Between a toy aircraft's battery and the flat inside of its cover there is a 1.0 mm gap, and something must fill it so that the 8.3 g cell doesn't rattle or get thrown about in crashes. Measured from the cover's inner face, the cell's soft flat side, 25 x 32 mm, lies at 1.0 mm, with a rigid roof against its far side; the cover has ribs 25.5 mm apart on either side of this area. The cell varies a little in thickness and swells as it ages, the filler must stay on the cover when the cell is changed, and the yearly need is 100,000.

The gap changes with every cell, so the filler has to be springy: self-adhesive foam, cut from strip on a steel-rule die. The adhesive side goes on the cover, so the pad stays there when the cell comes out.

At 1.5 mm thick it is squeezed by 0.5 mm, a third of its height, in the nominal gap. That presses the cell against the roof and still leaves foam to give way as the cell swells.

The pad measures 16 x 20 mm and covers 40 % of the cell's face. The push is spread over the soft pouch, while the rest of the face is free to bulge. It also leaves more than 4 mm to the ribs on each side, so it can be stuck on by eye. The corners are rounded to 0.8 mm, which makes them less likely to peel.

The part in build123d (millimetres):

```python
"""Cell pad. Self-adhesive foam on the cover: it holds the cell against the bay's roof and lets it swell"""

from build123d import *

PAD_W, PAD_L, PAD_T = 16, 20, 1.5
FOAM_R = 0.8

with BuildPart() as part:
    with BuildSketch():
        RectangleRounded(PAD_W, PAD_L, FOAM_R)
    extrude(amount=PAD_T)

result = part.part
```
